Each drive wheel of a factory robot hangs on a swing arm that rocks about a fixed steel pin. This part is the bearing between arm and pin, one at each end of the arm's boss.

- Boss: 104 mm long, bored 32.00 mm, 45 mm outside. Grease enters at mid-length.
- Pin: hardened and ground, 24.97 mm.
- Beside each end of the boss stands a steel lug, which is slid up to leave 0.2 mm of end play before it is screwed down.
- Motion: 4.1 degrees either way, at every unevenness of the floor.
- Load: up to 4 kN radially and 0.9 kN endways.
- Dusty floor; the workshop greases it and must be able to replace it.
- 400 a year.

A swing of 4.1 degrees never turns a rolling bearing far enough to spread its grease, and the balls would dent the races. A greased plain bush in phosphor bronze suits the motion and wears in place of the pin.

It is turned from bar, seat and bore in one chucking so that they run true. The seat is 32.06 mm, a press fit in the boss. The bore is cut to 25.07 mm and closes by about 0.04 when pressed in, which leaves 0.06 mm on the pin.

The bore bears over 26.4 mm: 4,000 / (25 x 26.4) = 6 MPa. A flange of 40 x 3 mm takes the end load at little over 1 MPa. The body is 25 mm long, so two bushes leave 54 mm between them as a grease chamber. Chamfers of 0.8 mm lead in the bush and the pin.

The part in FreeCAD (millimetres):

```python
"""Pivot bush."""

import FreeCAD as App
import Part
from FreeCAD import Vector

LEAD = 0.8  # chamfer where one machined part enters another
PIN_D = 25
BUSH_D = 32
BUSH_L = 25
BUSH_FLANGE = (40, 3)


def turned(profile):
    """The profile (radius, z), turned about z."""
    points = [Vector(r, 0, z) for r, z in profile]
    face = Part.Face(Part.makePolygon(points + points[:1]))
    return face.revolve(Vector(0, 0, 0), Vector(0, 0, 1), 360)


BUSH_BORE = PIN_D + 0.07
BUSH_FIT = BUSH_D + 0.06

i, o, (flange, t) = BUSH_BORE / 2, BUSH_FIT / 2, BUSH_FLANGE
result = turned([
    (i + LEAD, -BUSH_L),
    (o - LEAD, -BUSH_L),
    (o, LEAD - BUSH_L),
    (o, 0),
    (flange / 2, 0),
    (flange / 2, t),
    (i + LEAD, t),
    (i, t - LEAD),
    (i, LEAD - BUSH_L),
])
Part.show(result)
```
